Design the moving half of a clamp that locks the height of a hi-hat stand. It closes on a slit nylon sleeve, 28 mm outside and 23 mm high, with a 31 mm lip above, round the sliding tube. The fixed half has its face 1.5 mm behind the tube's centre plane, and a 3 mm gap must remain between the faces so that the nut keeps squeezing.

With the tube's axis as datum, a 5 mm hinge pin, 22 mm long, lies 28.5 mm to one side. It runs freely in a tongue of the fixed half, 11 mm high, centred at mid-height, with a 5.8 mm eye radius, and has to be held by this part. An M8 stud stands 24 mm to the other side at mid-height; a 16 mm washer under a wing nut bears 13 mm in front of the centre plane. The stud pulls with 1,250 N normally and 2,500 N from a hard hand. We need 8,000 a year.

The stud's pull of 2,500 N puts 2,500 x 24 / 28.5, about 2,100 N, on the hinge pin, so I hold the pin at both ends in a fork. Each cheek is about 5.5 mm high with an 8 mm outer radius. The holes are 4.97 mm, a light press on the pin, which then turns in the tongue. The slot between the cheeks leaves 0.4 mm over the tongue's height.

The middle is a half ring with a 28 mm bore and a 6 mm wall, matching the sleeve. It ends 1.5 mm short of the centre plane, which keeps the gap open.

On the stud's side a round ear, 11.5 mm thick, brings the washer's face to its place. Its hole is 9 mm, widening to 9.5 mm, so the jaw can swing without binding on the stud.

All this is one zinc die casting with 1 degree of draft, drilled for the pin and chromed. Left round, the cheeks' sides next to the ring would undercut the die by 0.14 mm, between the centre plane and the ring's face. So they are filled out there and run straight down, from 20.5 mm off the tube's axis, with the same draft. The ring reaches an estimated 170 MPa at the hard pull, where zinc yields at about 220, and has to be tested.

The part in CadQuery (millimetres):

```python
"""Clamp jaw."""

from math import radians, tan
import cadquery as cq

DRAFT = 1
CLAMP_D = 40
CLAMP_H = 23
CLAMP_BORE = 28
CLAMP_PIN_X, CLAMP_PIN_D, CLAMP_BOLT_X, EAR_D, EAR_Y, EAR_GAP, KNUCKLE_R = 28.5, 5, -24, 19, 13, 3, 8
TONGUE_H = 11
TONGUE_EYE_R = 5.8


def lean(depth, angle=DRAFT):
    return depth * tan(radians(angle))


def ear_cone(r1, r2):
    """A cone along the clamp bolt, from the gap to the outside of the ear."""
    return cq.Workplane(
        obj=cq.Solid.makeCone(
            r1,
            r2,
            EAR_Y - EAR_GAP / 2,
            pnt=cq.Vector(CLAMP_BOLT_X, -EAR_GAP / 2, CLAMP_H / 2),
            dir=cq.Vector(0, -1, 0),
        )
    )


def make_clamp_half():
    """The half ring in front of y = 0, with its ear."""
    r, mid = CLAMP_D / 2, CLAMP_H / 2
    gap_face = cq.Workplane("XZ", origin=(0, -EAR_GAP / 2, 0))
    ring = (
        gap_face.moveTo(0, mid - 1)
        .rect(2 * CLAMP_D, CLAMP_H + 2)
        .extrude(r, taper=DRAFT)
        .intersect(cq.Workplane("XY").circle(r).extrude(1.5 * CLAMP_H, both=True))
    )
    ear = (
        gap_face.moveTo(CLAMP_BOLT_X / 2, mid)
        .slot2D(EAR_D - CLAMP_BOLT_X, EAR_D)
        .extrude(5, taper=DRAFT)
    )
    bore = cq.Workplane("XY").circle(CLAMP_BORE / 2).extrude(1.5 * CLAMP_H, both=True)
    return (
        ring.union(ear)
        .union(ear_cone(EAR_D / 2 - 0.3, EAR_D / 2 - 0.7))
        .cut(bore)
    )


machined = True

pocket = TONGUE_EYE_R + 0.4

knuckle_outline = (
    cq.Workplane("XY")
    .moveTo(CLAMP_PIN_X, 0)
    .circle(KNUCKLE_R)
    .extrude(CLAMP_H)
    .union(
        cq.Workplane("XY")
        .polyline([
            (CLAMP_D / 2 - 1.5, -EAR_GAP / 2),
            (CLAMP_D / 2 - 3.5, -10),
            (CLAMP_PIN_X + 1.5, 0.15 - KNUCKLE_R),
            (CLAMP_PIN_X, 0),
            # straight next to the ring, so that the die can open
            (CLAMP_PIN_X - KNUCKLE_R, 0),
            (CLAMP_PIN_X - KNUCKLE_R - lean(EAR_GAP / 2), -EAR_GAP / 2),
        ])
        .close()
        .extrude(CLAMP_H)
    )
)
knuckle = (
    cq.Workplane("XZ")
    .moveTo(CLAMP_PIN_X, CLAMP_H / 2)
    .rect(CLAMP_D, CLAMP_H - 0.6)
    .extrude(12, both=True, taper=DRAFT)
    .intersect(knuckle_outline)
)

# everything below the leaning underside
underside = (
    cq.Workplane(cq.Plane(origin=(0, 0, 0.1), xDir=(1, 0, 0), normal=(0, lean(1), 1)))
    .rect(5 * CLAMP_D, 5 * CLAMP_D)
    .extrude(-10)
)

# pocket for the body's tongue
pocket_outline = (
    cq.Workplane("XY")
    .moveTo(CLAMP_PIN_X, 0)
    .circle(pocket)
    .extrude(CLAMP_H)
    .union(
        cq.Workplane("XY")
        .polyline([
            (CLAMP_D / 2, -EAR_GAP / 2),
            (CLAMP_PIN_X + pocket, 0),
            (CLAMP_PIN_X + pocket + 0.3, KNUCKLE_R),
            (CLAMP_D / 2, KNUCKLE_R),
        ])
        .close()
        .extrude(CLAMP_H)
    )
)
tongue_pocket = (
    cq.Workplane("XZ", origin=(0, KNUCKLE_R, 0))
    .moveTo(CLAMP_PIN_X, CLAMP_H / 2)
    .rect(CLAMP_D, TONGUE_H + 0.7)
    .extrude(2 * KNUCKLE_R, taper=DRAFT)
    .intersect(pocket_outline)
)

jaw = (
    make_clamp_half()
    .cut(ear_cone(4.5, 4.75))
    .union(knuckle)
    .cut(underside)
    .cut(tongue_pocket)
)
if machined:
    jaw = jaw.cut(
        cq.Workplane("XY")
        .moveTo(CLAMP_PIN_X, 0)
        .circle((CLAMP_PIN_D - 0.03) / 2)
        .extrude(CLAMP_H)
    )

result = jaw
```
